A small submarine carries an emergency weight under its keel. Released, the weight must fall straight and free, even with the boat lying on a 20° slope. Design the guides that keep it in place sideways.

- The weight is a flat slab of 175 kg, 60 mm thick, hanging against the undersides of two steel bearers, each 50 mm wide.
- It has four notches through its full thickness, two on each long edge, centred under the bearers. Each is 53 mm wide and 11.5 mm deep from the edge. One guide stands in each.
- Two guides share the side load across the slab: 175 × 9.81 × sin 20°, about 600 N.
- With the boat on the ground, the slab has 85 mm to fall.
- Sea water, mud and rust.
- Nothing may stick out past the slab's edge or underside.
- Four a year.

The guide must hold the slab sideways but never grip it, so it is a plain tongue that hangs from the bearer into the notch. It is laser-cut from 10 mm S355 plate, welded to the bearer and painted.

At 50 mm wide it leaves 1.5 mm on each side of the notch. At 10 mm thick it lies flush with the slab's edge, with 1.5 mm to the notch's floor. That play leaves room for paint and some rust.

It is 45 mm long. It ends 15 mm above the slab's underside, where the ground can't catch it, and the slab is clear of it after 45 of the 85 mm that it can fall.

A square top end would leave no room for the weld: a bead on the inner face or the sides would foul the slab, 1.5 mm away, and a fillet on the outer face would stick out past the slab's edge. So the outer edge of that end is ground to a 45° bevel, 8 mm deep. It is welded from the outside only, and the weld is ground flush.

Half the side load at the very tip gives 300 × 45 / (50 × 10² / 6) = 16 MPa in the plate, and 300 × 45 / (50 × 8² / 6) = 25 MPa in the 8 mm weld, so both have plenty in hand.

CAD program (CadQuery, mm):

```python
"""Weight guide."""

import cadquery as cq

PLATE_T = 10
GUIDE_W = 50
GUIDE_BEVEL = 8  # room for the weld, which is ground flush


def make_weight_guide():
    """It hangs along +x, with z out of the notch. The outer edge of its top end is bevelled for the weld."""
    return (
        cq.Workplane("XY")
        .box(45, GUIDE_W, PLATE_T, centered=(False, True, False))
        .faces("<X")
        .edges(">Z")
        .chamfer(GUIDE_BEVEL)
    )


result = make_weight_guide()
```
